A servo motor has to drive a strain wave reducer whose coupling has a smaller bore than the motor's shaft, and this hub joins the two at up to about 5100 rpm and 7 N m. Measured from the shaft's shoulder, the motor offers a Ø19 shaft 31.5 mm long with a 6 mm key and an M5 thread in its end; the coupling, 14 H7 with a 5 mm keyway, starts at 35.5 mm, is 16 mm long and is held by a washer under a screw into that thread. The washer is set in sealant, so that no grease gets past the seal by way of the keyways and the screw's hole. A shaft seal for a Ø32 track runs with its lip at about 5 mm and keeps the reducer's grease out of the motor; each robot has two such drives, so 800 hubs are needed a year.

The seal decides the material: at 5100 rpm its lip runs at 8.5 m/s, so the Ø32 track must be hardened and ground. I turn the hub from 42CrMo4 in two chuckings, and grind bore and stub with the track so that they run true.

The bore is 29 mm deep, followed by a Ø26 relief, 3 mm wide. The keyway's corners reach 12.7 mm from the axis, inside the relief's 13, so a single-point slotting tool runs out freely; the floor leaves no way through for a broach. The shaft ends 0.5 mm short of the floor, and the hub therefore seats on the shaft's shoulder.

The Ø13.98 stub starts at 35.5 mm and is 15.5 mm long, 0.5 less than the coupling, so the washer clamps the coupling and not the stub. A 5.5 mm hole passes the M5 screw. It leaves only 1.25 mm under the stub's keyseat, the thinnest place. At 7 N m the stub's shear stress is about 13 MPa before the notch.

The model, in CadQuery:

```python
"""Generator hub."""

import cadquery as cq

CLEAR = {3: 3.4, 4: 4.5, 5: 5.5, 6: 6.6, 8: 9}  # ISO 273 medium
FIT = 0.04
LEAD_IN = 0.5
J1_SHAFT, J1_KEY = 19, 6  # 1000 W
END_THREAD = 5
WAVE_BORE = 14
WAVE_KEY = 5
HUB_D, HUB_FLOOR, HUB_SHOULDER, HUB_LENGTH, HUB_KEYWAY = 32, 32, 35.5, 51, 12.3  # the hub steps the motor's shaft down to that bore; DIN 6885 keyway 6 wide
HUB_RELIEF_D, HUB_RELIEF_W, STUB_KEY_L, STUB_KEY_END = 26, 3, 12, 2  # run-out for slotting tool and wheel, and the key in the stub
HUB_CHAMFER, BORE_CHAMFER = 1, 0.3


def key_floor(shaft, key):
    """How far the floor of a DIN 6885 keyseat lies from the axis."""
    return shaft / 2 - key / 2 - 0.5


def key_solid(shaft, key, length, start):
    """A DIN 6885 A key as it lies in its shaft, from z = start."""
    return (
        cq.Workplane("YZ", origin=(key_floor(shaft, key), 0, start + length / 2))
        .slot2D(length, key, 90)
        .extrude(key)
    )


HUB_BORE, STUB_D = J1_SHAFT + FIT / 2, WAVE_BORE - FIT / 2
# corners (diameter, z) of the half section
HUB_SECTION = [
    (HUB_BORE + 2 * BORE_CHAMFER, 0),
    (HUB_D - 2 * HUB_CHAMFER, 0),
    (HUB_D, HUB_CHAMFER),
    (HUB_D, HUB_SHOULDER - HUB_CHAMFER),
    (HUB_D - 2 * HUB_CHAMFER, HUB_SHOULDER),
    (STUB_D, HUB_SHOULDER),
    (STUB_D, HUB_LENGTH - LEAD_IN),
    (STUB_D - 2 * LEAD_IN, HUB_LENGTH),
    (CLEAR[END_THREAD], HUB_LENGTH),
    (CLEAR[END_THREAD], HUB_FLOOR),
    (HUB_RELIEF_D, HUB_FLOOR),
    (HUB_RELIEF_D, HUB_FLOOR - HUB_RELIEF_W),
    (HUB_BORE, HUB_FLOOR - HUB_RELIEF_W),
    (HUB_BORE, BORE_CHAMFER),
]
STUB_KEY_Z = HUB_LENGTH - STUB_KEY_END - STUB_KEY_L

keyway = cq.Workplane("XY").box(
    HUB_KEYWAY, J1_KEY, HUB_FLOOR - HUB_RELIEF_W, centered=(False, True, False)
)

hub = (
    cq.Workplane("XZ")
    .polyline([(d / 2, z) for d, z in HUB_SECTION])
    .close()
    .revolve(360, (0, 0, 0), (0, 1, 0))
    .cut(keyway)
    .cut(key_solid(WAVE_BORE, WAVE_KEY, STUB_KEY_L, STUB_KEY_Z))
)

result = hub
```
